The rear end of a robot arm kit's base needs a light cover that also keeps one hose off the deck. Heights are from the table and y is to the left of the swivel axis: the cover lies against plates whose 10 x 2.5 mm tabs stand out 3.5 mm, at y -38 and -8 from height 39.5 to 42 and at y -8 from 11 to 13.5, and it should hide the ends of side covers whose outer faces are at y -50 and 4. A 16.5 mm syringe barrel comes out through it at y -32, height 23, with its filled hose already fitted and not to be removed, and a second hose of 4.5 mm must lie at y -23, about 49 high, and lift out freely. It sees only a child's tug, and 30,000 a year are wanted.

Nothing here carries real load, so 2 mm foam board is enough. The outline has no fine detail, so it is die-cut.

The panel spans y -52 to 6, which covers both side covers' ends and goes 2 mm past each. It hangs from height 8 to 45.5, clear of the table. Three slots of 9.5 x 2.42 mm are pushed over the 10 x 2.5 mm tabs. Foam gives, so a slot 0.5 mm short holds without a lock.

The barrel's hole is 17.5 mm and runs out through the lower edge at full width. The cover can then go on with the hose in place.

For the other hose, a fork rises in the middle to height 57. Its groove is 5.5 mm wide, open at the top, with a round bottom at 45.25. The fork widens from 15 mm at its tip to 32 at the panel's edge, since a narrow prong of foam would fold at the first tug.

The part in FreeCAD (millimetres):

```python
"""Rear cover. The elbow's hose lies in its fork; the swivel barrel stands out through its arch.

Drawn flat: x is the base's y, y is the height above the table, and z runs forward from the outer face.
"""

import math

import FreeCAD as App
import Part
from FreeCAD import Vector

T = 2.5  # fibreboard, bought with its face printed
FOAM = 2
GRIP = 0.08  # a slot is this much narrower than its tab is thick
FOAM_GRIP = 0.5  # a slot in foam is this much shorter than its tab, and holds by that
TAB = 10
COVER_R, CLEAR = 2, 1  # a cover's corners, and its room round what it passes
BARREL_D = 16.5
HOSE_D = 4.5  # soft PVC tube 3 x 4.5, for a Luer slip
FLOOR_Z, DECK_Z = 11, 39.5
STRAIGHT_Y = -48
WAIST_Y = 2
SKIRT_Z, RIM_Z = 8, 45.5
REAR_TABS = (-38, -8)
FORK_Z, FORK_TOP = 48, 57
FORK = [(DECK_Z, 17), (RIM_Z, 16), (FORK_Z, 10), (FORK_TOP, 7.5)]
RAM_Y = -32
RAM_Z = 23
MIDDLE_Y = -23  # of the base's narrow part


def outline(*points, radius):
    """A plate with a closed outline, with its corners rounded."""
    corners = [Vector(x, y, 0) for x, y in points]
    plate = Part.Face(Part.makePolygon(corners + corners[:1])).extrude(Vector(0, 0, FOAM))
    upright = [e for e in plate.Edges if abs(e.CenterOfMass.z - FOAM / 2) < 1e-6]
    return plate.makeFillet(radius, upright)


def both_sides(*points):
    """Points on the +y side, then their mirror images on the way back."""
    return [*points, *((x, -y) for x, y in reversed(points) if y)]


def foam_slots(points):
    length, width = TAB - FOAM_GRIP, T - GRIP
    return [Part.makeBox(length, width, FOAM + 2, Vector(x - length / 2, y - width / 2, -1)) for x, y in points]


def keyhole(point, diameter, length):
    """A round-ended slot that is open upward, or downward if its length is negative."""
    x, y = point
    r = math.copysign(diameter / 2, length)
    start, end = Vector(x - r, y, -1), Vector(x + r, y, -1)
    arc = Part.Arc(start, Vector(x, y - r, -1), end).toShape()
    sides = Part.makePolygon([end, Vector(x + r, y + length, -1), Vector(x - r, y + length, -1), start])
    return Part.Face(Part.Wire([arc] + sides.Edges)).extrude(Vector(0, 0, FOAM + 2))


left, right = STRAIGHT_Y - 2 * FOAM, WAIST_Y + 2 * FOAM
cover = outline((left, SKIRT_Z), (right, SKIRT_Z), (right, RIM_Z), (left, RIM_Z), radius=COVER_R)
fork = outline(*((MIDDLE_Y + y, z) for z, y in both_sides(*FORK)), radius=COVER_R)
part = cover.fuse(fork).removeSplitter()

cutouts = [keyhole((MIDDLE_Y, FORK_Z), HOSE_D + CLEAR, 2 * (FORK_TOP - FORK_Z))]
cutouts += foam_slots([(y, DECK_Z + T / 2) for y in REAR_TABS] + [(REAR_TABS[1], FLOOR_Z + T / 2)])
cutouts.append(keyhole((RAM_Y, RAM_Z), BARREL_D + CLEAR, -(BARREL_D + 2 * CLEAR)))

result = part.cut(cutouts).removeSplitter()
Part.show(result)
```
